If one pole of a two-pole breaker trips, the other must open too. This piece slides between the poles and passes the movement on. Datum: the middle of its recess (forward, up) and the plane where the poles meet, in mm.

- Recess: 22.7 long, 8.5 high, 0.9 deep in each pole
- Openings in both walls: a 6.5 x 2.6 slot centred at (-3.9, 1.9), and 1.3 x 2.6 holes at ±6.1; keep them covered in every position
- In each pole: a 2.4 gap between the carrier's face and the latch's arm, at height 1.9. As a pole opens, its carrier moves the gap from about -5 to -2.4
- Latch arms: 6 to 7.8 from the plane in one pole, 9.8 to 11.6 in the other; 13.9 is free

A latch lets go after 0.7 mm, at an estimated 1.2 N. Behind the openings are 277 V to earth in each pole, and 480 V from one pole to the other. 200,000 a year.

A plate with one pin on each side does the whole job. Whichever carrier falls pushes its pin forward, and the other pin pushes the second latch. Slack of up to 0.4 mm plus the latch's 0.7 mm takes 1.1 mm of the roughly 2.6 mm available.

The plate is 18.8 x 8.2 x 1.6 mm. It is 3.9 mm shorter than the recess, which gives it room to slide, yet it is long enough to cover slots and holes at both ends of its travel. In thickness it has 0.2 mm of play.

Both pins are 2.2 mm at the root and reach 13.2 mm from the middle plane, past the farther latch arm. Equal pins serve both poles. At that arm the load bends the pin with 1.2 x 10.8 / (π x 2.2³ / 32) = 12 MPa.

I mould it in PBT-GF30 V0, an insulating and flame-retardant plastic. The mould parts in the middle of the plate, with a drafted pin in each half.

The part in build123d (millimetres):

```python
"""Trip coupler. A slider in the recesses between the poles. Either carrier pushes it as it falls, and it pushes the other pole's latch open.
Its plate covers the slots and hook holes of both walls in every position.
X runs forward from the face of the breaker's rail and Y up from the rail's middle, so the middle of the recess lies at PORT, not at the origin.
Z = 0 is the plane where the poles meet. Drawn as it stands with both poles open."""

from build123d import *

POLE = 17.6
SIDE = POLE / 2
DRAFT = 0.5
PLAY = 0.15
RECESS = 0.9
PORT = (52.7, 16.6)
PORT_SIZE = (22.4, 8.2)
PIVOT = (49, 12)
OPEN = 19
LATCH_Z = (-4.9, -2.2)
WEB_X = -2
COUPLER_D = 2.2
COUPLER_AT = 6.6
COUPLER_TRAVEL = (-3.4, 0.5)


def turned(point, angle):
    return Vector(point).rotate(Axis.Z, angle)


def on_carrier(point):
    return Vector(PIVOT) + turned(point, -OPEN)


COUPLER_PIN = on_carrier((WEB_X + COUPLER_D / 2, COUPLER_AT))


def box(x0, y0, x1, y1):
    return Pos((x0 + x1) / 2, (y0 + y1) / 2) * Face.make_rect(abs(x1 - x0), abs(y1 - y0))


def disc(centre, d):
    return Pos(*centre) * Face(Wire.make_circle(d / 2))


def prism(faces, z0, z1, taper=0, mode=Mode.ADD):
    """Extrudes faces of the XY plane from z0 to z1 in the part being built; a taper narrows them toward z1."""
    start = Plane((0, 0, z0), z_dir=(0, 0, z1 - z0))
    solids = [Solid.extrude(Pos(0, 0, z0) * face.face(), (0, 0, z1 - z0)) for face in (faces if isinstance(faces, list) else [faces])]
    add([s.draft(s.faces() - s.faces().filter_by(Plane.XY), start, taper) if taper else s for s in solids], mode=mode)


half, reach = RECESS - 0.1, PORT_SIZE[0] / 2 + PLAY
with BuildPart() as part:
    prism(Pos(*PORT) * box(-reach - COUPLER_TRAVEL[0], -PORT_SIZE[1] / 2, reach - COUPLER_TRAVEL[1], PORT_SIZE[1] / 2), -half, half)
    for side in (1, -1):
        prism(disc(COUPLER_PIN, COUPLER_D), side * half, side * (SIDE - LATCH_Z[0] - 0.5), DRAFT)

result = part.part
```
